This tray carries the electronics of a target drone. Positions are aft of the front frame's face / each side of centre, in mm. The bay is 1,015 long.
- It stands on eight 40 mm rubber buffers with M8 threads, at 42 and 973 / 35 and 85.
- Two batteries centred at 185/72, with M5 screws 113 before and behind, 43 each side. Four boxes at 410 and 600/72, with screws at 83 and 43.
- A circuit board centred at 795, on six M3 standoffs, 89 before and behind, at 0 and 129 each side.
- A cable clamp bar at 903, with M5 screws at ±70. Three looms go down just behind it.
- Loaded, it weighs 29 kg. It sees 9 g downward, and needs room to swing 10 mm fore and aft.
- Two M8 trim bolts stand 14 mm out of the front frame's face, at 125 each side, level with the tray's top. They are M8x55 and hold seven 5 mm weights ahead of the frame.
- One per aircraft, 40 a year.

Between its rows of buffers the tray spans 931 mm. 29 kg at 9 g is 2.56 kN; spread evenly, it bends the middle with 300 N m. A flat 6 mm plate with its openings would see about 310 MPa and yield. With both long edges folded down to a depth of 35 mm the stress falls to about 77 MPa, so the tray is a shallow channel of 6 mm 5052-H32, laser cut and folded.

It is 969 mm long and 300 wide, which leaves 26 mm to the front frame and 20 mm to the rear one for its swing. At the front the trim bolts take 14 mm of that, which leaves 12 mm. With 20 mm there too, the tray would strike their tips after 6 mm, and it needs 10. For each trim weight left off, the bolts must be 5 mm shorter. The bends have a 9 mm inner radius, and the flat floor between them is 270 mm, just enough for the outer standoffs.

Under each battery and box a 70 x 120 mm opening saves weight, about 0.8 kg in all. The looms pass a rounded opening of 50 x 110 mm. Six millimetres is also thick enough to tap M5 directly, so the boxes need no nuts.

The part in CadQuery (millimetres):

```python
"""Tray. x runs aft from the tip of the aircraft's probe, so the front frame's face is at x = 1325; y = 0 is the centre, and the tray's top is at z = -100."""

import cadquery as cq

HATCH_X = 1300
TANK_X = 2365
FRAME_W = 50
TRAY_X = (1351, 2320)  # its front edge swings clear of the trim bolts' tips, at x = 1339
TRAY_W = 300
TRAY_Z = -100
TRAY_T = 6
TRAY_R = 9
BUFFER_Y = (35, 85)
BUFFER_IN = 42
BUFFER_THREAD = 8
BOX = (150, 110, 110)
BATTERY = (210, 110, 150)
FOOT = 16
BOX_X, BATTERY_X, BOX_Y = (1735, 1925), 1510, 72
BOARD = (190, 270, 2)
BOARD_X = 2120
BOARD_EDGE = 6
TRAY_HOLE = (2245, 50, 110)
LOOM_BAR_X, LOOM_BAR_SCREW = 2228, 70
CLEAR = {3: 3.4, 4: 4.5, 5: 5.5, 6: 6.6, 8: 9, 10: 11, 12: 13, 16: 17.5}

HALF_W = FRAME_W / 2

LEDGES = [(HATCH_X + HALF_W, 1), (TANK_X - HALF_W, -1)]
TRAY_SCREWS = [(x + way * BUFFER_IN, s * y) for x, way in LEDGES for y in BUFFER_Y for s in (1, -1)]
BOXES = [(x, s * BOX_Y) for x in BOX_X for s in (-1, 1)]
BATTERIES = [(BATTERY_X, s * BOX_Y) for s in (-1, 1)]


def feet(places, size):
    return [
        (x + i * (size[0] + FOOT) / 2, y + j * (size[1] / 2 - 12))
        for x, y in places
        for i in (-1, 1)
        for j in (-1, 1)
    ]


BOX_SCREWS = feet(BOXES, BOX) + feet(BATTERIES, BATTERY)
BOARD_HOLES = [(i * (BOARD[0] / 2 - BOARD_EDGE), j * (BOARD[1] / 2 - BOARD_EDGE)) for i in (-1, 1) for j in (-1, 0, 1)]
STANDOFFS = [(BOARD_X + x, y) for x, y in BOARD_HOLES]
LOOM_BAR_SCREWS = [(LOOM_BAR_X, s * LOOM_BAR_SCREW) for s in (1, -1)]


def tray_sheet():
    lip, length = 20, TRAY_X[1] - TRAY_X[0]
    height = lip + TRAY_R + TRAY_T
    base = cq.Workplane("XY", origin=(TRAY_X[0], 0, TRAY_Z - height))
    inside = (
        base.box(length, TRAY_W - 2 * TRAY_T, height - TRAY_T, centered=(False, True, False))
        .edges("|X and >Z")
        .fillet(TRAY_R)
    )
    sheet = (
        base.box(length, TRAY_W, height, centered=(False, True, False))
        .edges("|X and >Z")
        .fillet(TRAY_R + TRAY_T)
        .cut(inside)
        .edges("|Y and <Z")
        .fillet(5)
    )
    top = cq.Workplane("XY", origin=(0, 0, TRAY_Z))
    # the looms go down through it
    loom_hole = (
        top.center(TRAY_HOLE[0], 0)
        .rect(TRAY_HOLE[1], TRAY_HOLE[2])
        .extrude(-TRAY_T)
        .edges("|Z")
        .fillet(20)
    )
    windows = (
        top.pushPoints(BOXES + BATTERIES)
        .rect(120, 70)
        .extrude(-TRAY_T)
        .edges("|Z")
        .fillet(20)
    )
    return sheet.cut(loom_hole).cut(windows)


tray = tray_sheet()
for places, d in ((BOX_SCREWS + LOOM_BAR_SCREWS, 5), (TRAY_SCREWS, CLEAR[BUFFER_THREAD]), (STANDOFFS, 3)):
    tray = tray.faces(">Z").workplane(origin=(0, 0, TRAY_Z)).pushPoints(places).hole(d, 12)

result = tray
```
